Front half of a pool robot's domed top; 20,000 a year. x runs back from the drive axle, y from the middle, z up from the floor.
- Stands on a deck at z = 214 for x = 0, falling 2.5° rearward; nose x = -19, half width 137. Deck holes for screws from below: (35, ±72), (136, ±81), (136, ±103). Each hole, like those of the trim band below, has a level seat 0.4 above the deck's slope.
- Also carries a trim band at (12, ±45), (60, ±108) and a switch housing at (47, ±35), z = 216.
- Grille, 75 x 144, centred at x = 104, underside z = 217.5. The pump's jet leaves through it. Two hooks, 16 wide in the middle of its left and right sides, catch under this part at z = 215.
- Button 11 x 44 at x = 53, its retaining flange topping out at z = 227; light window 3 x 42 at x = 41.
- A hinged lid continues the dome behind x = 141 (151 in the middle). The pump sucks on the space under it.
- Lid pins, 5 mm, lie in open forks at x = 112, z = 217.5, y = ±86 and ±98. The lid's arms, at y = ±92, must stop at 95°, where they reach z = 221.5 at x = 136.
- Sun, chlorine.

One moulding has to be skin, jet outlet and hinge keeper. I choose ASA for the sun, 2.5 mm thick, with everything drawn vertically so that the tool needs no slides.

The jet must not leak back into the suction side, so a collar runs from the grille's ledge down almost to the deck. At the rear edge a ledge steps down and reaches 5 mm under the lid with 0.2 mm of play, so the pump draws little through that seam.

Ribs end 0.2 mm above the hinge pins and keep them in their open forks. Two more ribs a side, 22 mm wide at x = 136, meet the arms at 95°.

The button needs a flat face in a curved dome, so a recess of 25 x 52 mm lies at z = 229.5. Its 2.5 mm floor ends at z = 227 and holds the button's flange. Twelve cored bosses take 2.9 mm screws, all from below, so the outside shows none.

The model, in build123d:

```python
"""Top cover."""

from functools import cache
from math import cos, radians, sin, tan
from build123d import *

WALL = 2.5  # covers and small mouldings
DRAFT = 1
SIDES = (-1, 1)  # left, right
PILOT = {2.9: 2.3, 3.9: 3.1}  # cored holes for thread-forming screws
SEAM_Z, TILT = 214, 2.5
SEAM_RING = (-19, 349, 137, 0.52, 0.78, 110)
CROWN_RINGS = [  # h, slope of the skin there, ring
    (1, 45, SEAM_RING),
    (7.5, 33, (-8, 339, 129, 0.5, 0.74, 115)),
    (14, 15, (15, 312, 111, 0.46, 0.66, 125)),
    (19, 7, (48, 272, 83, 0.42, 0.56, 135)),
    (22, 3, (86, 226, 49, 0.4, 0.46, 145)),
    (23, 0, (125, 180, 15, 0.4, 0.4, 150)),
]
BAND_EARS = [(12, -45), (12, 45), (60, -108), (60, 108)]
LID_SEAM_X, LID_SEAM_BOW, LID_GAP = 141, 10, 1.3
LID_LAP, LAP_PLAY = 5, 0.2  # the lid's front edge lies over a ledge
RELIEF = 1.2  # the control panel stands out and the lid's middle lies in by this
PANEL_RING = (29, 146, 90, 0.42, 0.85, 122)
HOLLOW_RING = (60, 345, 96, 0.5, 0.1, 180)
GRILLE_X, GRILLE_LONG, GRILLE_WIDE, GRILLE_CORNERS = 104, 75, 144, (16, 7)  # radii at the front and at the rear
GRILLE_SEAT_Z = 217.5
GRILLE_PLAY = 0.2
RECESS_X, RECESS_LONG, RECESS_WIDE, RECESS_Z = 48.5, 25, 52, 229.5  # seat of button and light window
BUTTON_X = 53
BUTTON_LONG = 11
BUTTON_WIDE = 44
WINDOW_X, WINDOW_LONG, WINDOW_WIDE = 41, 3, 42
HINGE_X = 112
HINGE_Y = 92
HINGE_Z = 217.5
ARM_T = 4.4
ARM_PIN = 5
STOP_X, STOP_UP, FORK_AT = 136, 4, 6.1  # the lid's open stop
COVER_SCREWS = [(x, s * y) for x, y in ((35, 72), (STOP_X, HINGE_Y - 11), (STOP_X, HINGE_Y + 11)) for s in SIDES]
SWITCH_POD = (47, 216, 28, 58)  # x, top z, length, width
POD_EAR = 6


def level(h):
    t = radians(TILT)
    return Plane(origin=(0, 0, SEAM_Z + h), x_dir=(cos(t), 0, -sin(t)), z_dir=(sin(t), 0, cos(t)))


def level_z(x, h=0):
    return SEAM_Z + h - x * tan(radians(TILT))


def slab(h0, h1):
    return Solid.make_box(700, 500, (h1 - h0) * cos(radians(TILT)), Plane(level(h0).from_local_coords((-200, -250, 0)), level(h0).x_dir, level(h0).z_dir))


def ring(sizes, inset=0.0, nose=1.0):
    """A plan outline with four flowing corners."""
    front, rear, half, full_front, full_rear, widest = sizes
    edges = []
    for end, full in ((front + inset * nose, full_front), (rear - inset, full_rear)):
        for y in (half - inset, inset - half):
            edges.append(Edge.make_bezier((widest, y), (widest + full * (end - widest), y), (end, y), (end, full * y), (end, 0)))
    return Face(Wire(edges))


def prism(sizes, z0, z1, inset=0.0, spread=0.0):
    """A ring stood up from z0 to z1, wider at z1 by spread."""
    return Solid.make_loft([(Pos(0, 0, z) * ring(sizes, i)).outer_wire() for z, i in ((z0, inset), (z1, inset - spread))], ruled=True)


@cache
def crown(depth=0.0):
    """The dome of top cover and lid, or the surface that lies depth under it."""
    return Solid.make_loft([(level(h - depth * cos(radians(slope))) * ring(sizes, depth * sin(radians(slope)))).outer_wire() for h, slope, sizes in CROWN_RINGS])


def lifted(shape, by):
    return Pos(0, 0, by) * shape


def post(x, y, z0, z1, d, draft=DRAFT, mouth=0.0, tip=0.0):
    """A round boss or core, d across at z0, that narrows toward z1. Lead-ins: a bore's mouth at z0, a pin's tip at z1."""
    seat, long = Plane((x, y, z0), x_dir=(1, 0, 0), z_dir=(0, 0, 1 if z1 > z0 else -1)), abs(z1 - z0)
    r = lambda along: d / 2 - along * tan(radians(draft))
    if mouth or tip:
        flank = dict.fromkeys([(r(0) + mouth, 0), (r(mouth), mouth), (r(long - tip), long - tip), (r(long) - tip, long)])
        return seat.location * turned([(0, 0), *flank, (0, long)])
    return Solid.make_cone(r(0), r(long), long, seat) if draft else Solid.make_cylinder(r(0), long, seat)


def pilot(x, y, z0, z1, screw):
    """A cored hole for a thread-forming screw, with its mouth at z0."""
    return post(x, y, z0, z1, PILOT[screw] + 0.1, 0.5, mouth=0.3)


def block(x, y, z0, z1, long, wide, radius=0.0, draft=DRAFT):
    """A pad, rib or core, long x wide at z0, that narrows toward z1."""
    with BuildPart() as part:
        with BuildSketch(Plane((x, y, z0), x_dir=(1, 0, 0), z_dir=(0, 0, 1 if z1 > z0 else -1))):
            RectangleRounded(long, wide, radius) if radius else Rectangle(long, wide)
        extrude(amount=abs(z1 - z0), taper=draft)
    return part.part.solid()


def turned(points):
    """An outline in radius and z, turned about z."""
    return Solid.revolve(Face(Wire.make_polygon([(r, 0, z) for r, z in points])), 360, Axis.Z)


def dome():
    """Top cover and lid as one, with a narrow upright land at the rim."""
    h, _, sizes = CROWN_RINGS[0]
    return crown() + Solid.extrude(level(h) * ring(sizes), (0, 0, -h))


def before_seam(shift):
    half = 140
    x0, x1 = LID_SEAM_X + shift, LID_SEAM_X + LID_SEAM_BOW + shift
    plan = Wire([Edge.make_three_point_arc((x0, -half, 190), (x1, 0, 190), (x0, half, 190)), *Wire.make_polygon([(x0, half, 190), (-40, half, 190), (-40, -half, 190), (x0, -half, 190)], close=False).edges()])
    return Solid.extrude(Face(plan), (0, 0, 60))


def grille_plan(grow, z0, z1, draft=0.5):
    """The grille's outline, grown by so much at z0; it narrows toward z1."""
    with BuildPart() as plan:
        with BuildSketch(Plane((GRILLE_X, 0, z0), x_dir=(1, 0, 0), z_dir=(0, 0, 1 if z1 > z0 else -1))) as outline:
            Rectangle(GRILLE_LONG + 2 * grow, GRILLE_WIDE + 2 * grow)
            for end, radius in zip((0, -1), GRILLE_CORNERS):
                fillet(outline.vertices().group_by(Axis.X)[end], radius + grow)
        extrude(amount=abs(z1 - z0), taper=draft)
    return plan.part.solid()


def control_holes():
    return [block(BUTTON_X, 0, 222, 240, BUTTON_LONG + 0.6, BUTTON_WIDE + 0.6, 2.3, 0), block(WINDOW_X, 0, 222, 240, WINDOW_LONG + 0.6, WINDOW_WIDE + 0.6, 1.3, 0)]


def control_recess():
    return block(RECESS_X, 0, RECESS_Z, 240, RECESS_LONG, RECESS_WIDE, 3, -10)


def under_lid(depth):
    """The room that lies depth under the lid's face, hollow and all."""
    return crown(depth) - (prism(HOLLOW_RING, 200, 241, -depth) - lifted(crown(depth), -RELIEF))


def lid_ledge():
    """It steps down from the top cover and runs on under the lid."""
    with BuildPart() as ledge:
        add(crown(1) & (before_seam(0) - before_seam(-WALL)))
        add(under_lid(WALL + LAP_PLAY) & (before_seam(LID_GAP + LID_LAP) - before_seam(-1)))
        add(lifted(crown(WALL + LAP_PLAY + 1.8), -RELIEF), mode=Mode.SUBTRACT)
        add(slab(0.2, 40), mode=Mode.INTERSECT)
        add([block(LID_SEAM_X + 5, s * HINGE_Y, 200, 240, 30, ARM_T + 1.6, draft=0) for s in SIDES], mode=Mode.SUBTRACT)
    return ledge.part


@cache
def make_top_cover():
    with BuildPart() as cover:
        add(dome() & before_seam(0))
        add(lifted(crown(), RELIEF) & prism(PANEL_RING, 220, 240))  # the raised control panel
        add(crown(WALL), mode=Mode.SUBTRACT)
        add(lifted(crown(WALL), RELIEF) & prism(PANEL_RING, 219, 240, WALL), mode=Mode.SUBTRACT)
        # a collar leads the jet from the deck to the grille, which stands on its ledge
        inside, ledge = crown(0.6), GRILLE_SEAT_Z - WALL
        add(grille_plan(GRILLE_PLAY + WALL, 240, 200) & inside & slab(0.2, 40))
        add([grille_plan(GRILLE_PLAY, GRILLE_SEAT_Z, 240, -0.5), grille_plan(-WALL, ledge, GRILLE_SEAT_Z, 0), grille_plan(GRILLE_PLAY, ledge, 200, -0.5)], mode=Mode.SUBTRACT)
        add(lid_ledge())
        # flat seat of the button and of the light window
        add(block(RECESS_X, 0, RECESS_Z - WALL, 235, RECESS_LONG + 4, RECESS_WIDE + 4, 5, -DRAFT) & inside)
        add(control_recess(), mode=Mode.SUBTRACT)
        add(control_holes(), mode=Mode.SUBTRACT)
        # bosses for deck, band and switch pod; keepers over the hinge pins; the lid's open stop
        seats = [(x, y, level_z(x, 0.4)) for x, y in COVER_SCREWS + BAND_EARS] + [(x, y, SWITCH_POD[1]) for x, y in pod_ears(SWITCH_POD)]
        ribs = [block(HINGE_X, s * HINGE_Y + k * FORK_AT, HINGE_Z + ARM_PIN / 2 + 0.2, 235, 12, 1.6, draft=-DRAFT) for s in SIDES for k in SIDES]
        ribs += [block(STOP_X + k * 1.7, s * HINGE_Y, HINGE_Z + STOP_UP, 235, 1.8, 22, draft=-DRAFT) for s in SIDES for k in SIDES]
        add([part & inside for part in [post(x, y, z, 235, 5.8, -DRAFT) for x, y, z in seats] + ribs])
        add([pilot(x, y, z, z + (10.8 if (x, y) in COVER_SCREWS else 8), 2.9) for x, y, z in seats], mode=Mode.SUBTRACT)
    return cover.part


def pod_ears(pod):
    return [(pod[0], s * (pod[3] / 2 + POD_EAR)) for s in SIDES]


result = make_top_cover()
```
